A depth camera's 0.39 kg sensor bar sits on a narrow tilting neck and trembles when the robot carrying it starts or stops, so a soft wedge is wanted on each side of the neck, two a year. The neck is 10 mm wide, and each wedge is centred 30 mm from its middle, between the camera's flat foot, 60 mm wide, and the underside of the bar. With the bar looking 12 degrees up, the gap is 18 mm high at 16 mm ahead of the tilt axis, where the bar's rounded front edge begins, and narrows to 12 mm at 12 mm behind it; with the bar level it is 14 mm all along, and the wedges are pulled out by hand before the bar looks down.

The gap changes with the tilt, so a solid block would either fall out or push against the tilt drive. A folded strip acts as a weak spring and follows the gap.

I cut a strip of 4 mm foam, 46 mm wide, and fold it warm over a rod of 5.5 mm radius. The fold is then 2 × (5.5 + 4) = 19 mm high, 1 mm more than the front of the gap. The two legs run 34 mm rearward, and the upper one slopes down by 12 degrees to lie along the bar. As the bar comes level, the fold flattens from 18 to 14 mm, with room left between its legs.

At 46 mm wide, each pad reaches from 7 to 53 mm off the middle. It clears the neck by 2 mm and rests on the foot with its inner half; the outer half overhangs. Nothing fastens the pad: the fold faces forward, where fingers can pull it out. With the bar 12 degrees up, the pad is pushed in until the middle of its fold lies 17 mm ahead of the tilt axis. At 22 mm it would only touch the underside, and would neither steady the bar nor stay put. The 5 mm further in squeeze it by 5 × sin 12° = 1 mm, and leave the fold 4 mm out in front of the bar's lower edge, which shows the right depth and gives the fingers a hold.

The model, in CadQuery:

```python
"""Foam pad. A strip folded back on itself round the x axis; its legs point toward +y.

Drawn free. It is fitted with the x axis 17 mm ahead of the camera's tilt axis, where the bar squeezes it by 1 mm.
"""

import math
import cadquery as cq

TILT_UP = 12
PAD_T = 4
PAD_R = 5.5
PAD_W = 46
PAD_LEG = 34

tilt = math.radians(TILT_UP)


def upper(along, r):
    """A point of the tilted upper leg, along it from the bend and r from the x axis."""
    return (
        along * math.cos(tilt) + r * math.sin(tilt),
        r * math.cos(tilt) - along * math.sin(tilt),
    )


def bend(r):
    """The middle of the bend at radius r."""
    return (-r * math.cos(tilt / 2), r * math.sin(tilt / 2))


outer = PAD_R + PAD_T
pad = (
    cq.Workplane("YZ")
    .moveTo(PAD_LEG, -outer)
    .lineTo(0, -outer)
    .threePointArc(bend(outer), upper(0, outer))
    .lineTo(*upper(PAD_LEG, outer))
    .lineTo(*upper(PAD_LEG, PAD_R))
    .lineTo(*upper(0, PAD_R))
    .threePointArc(bend(PAD_R), (0, -PAD_R))
    .lineTo(PAD_LEG, -PAD_R)
    .close()
    .extrude(PAD_W / 2, both=True)
)

result = pad
```
